Users press a spectrophotometer's 27 keys through this part, which also frames the screen and keeps 70 % ethanol out of the console; 1,200 are needed a year, and no key may need over 10 N. It lies in a recess 192.8×224.8 mm, 0.4 deep with R2.4 corners; from the recess's centre, in mm with y up the slope, plungers of 3.5 diameter stand at x 0, ±31.5 and ±63 on y -24 and -41, at x -62, -42, -22 and -2 on y -59, -77 and -95, and at (45, -78) with four more 15.5 above, below and beside it. The plungers end 0.7 above the recess's floor and move 0.25 at 2.6 N, and a 178×106 window, level with that floor and centred at (0, 38), shows a display of 169×97.

One unbroken film over all the keys leaves no gaps for ethanol, so the keypad is a single sheet of 0.254 mm polycarbonate, hot embossed and trimmed. With 0.05 mm of adhesive it is 0.3 mm thick and ends 0.1 mm below the recess's edge, where a cloth cannot lift it.

The key faces are raised 0.7 mm. With the adhesive, their undersides stand 0.75 mm above the floor, so each plunger has 0.05 mm of play: no key is held down, and little travel is lost. The raised sides slope at 45°, which thins them to 0.254 x cos 45° = 0.18 mm and lets them flex. Dome and film together should need about 4 N, an estimate to be tested.

Keys are ovals of 19 x 9 mm, rounds of 12.4 mm and, for the arrows, 13 mm squares on their corners.

The screen opening is 168 x 96 mm. That leaves a 5 mm band to bond on the window and hides the display's edge.

The model, in build123d:

```python
"""Keypad. The recess's centre is at (0, 142), with y up the slope; z = 0 is the film's underside, 0.05 above the recess's floor."""

from build123d import *

FILM_W = 192
FILM_L = 224
FILM_Y = 142
EMBOSS = 0.7
FILM_T = 0.254
SCREEN_W, SCREEN_L, SCREEN_Y = 168, 96, 180
ENTER = (45, 64)
OVAL_KEYS = [(31.5 * i, y) for y in (118, 101) for i in range(-2, 3)]
ROUND_KEYS = [(-62 + 20 * i, 83 - 18 * j) for j in range(3) for i in range(4)]
ARROW_KEYS = [(ENTER[0] + 15.5 * i, ENTER[1] + 15.5 * j) for i, j in ((0, 1), (-1, 0), (1, 0), (0, -1))]
CUT = Mode.SUBTRACT


def key_faces():
    with BuildSketch() as faces:
        with Locations(OVAL_KEYS):
            SlotOverall(19, 9)
        with Locations(ROUND_KEYS + [ENTER]):
            Circle(6.2)
        with Locations(ARROW_KEYS):
            RectangleRounded(13, 13, 2, rotation=45)
    return faces.sketch


def embossed(z, depth):
    """The keypad's face at height z, solid for a depth below it."""
    with BuildPart() as part:
        with BuildSketch(Plane((0, FILM_Y, z))):
            RectangleRounded(FILM_W, FILM_L, 2)
        extrude(amount=-depth)
        with BuildSketch(Plane.XY.offset(z)):
            add(key_faces())
        extrude(amount=EMBOSS, taper=45)
    return part.part


with BuildPart() as film:
    add(embossed(FILM_T, 1))
    add(embossed(0, 1), mode=CUT)
    with BuildSketch(Plane((0, SCREEN_Y, 0))):
        RectangleRounded(SCREEN_W, SCREEN_L, 1.5)
    extrude(amount=FILM_T, mode=CUT)

result = film.part
```
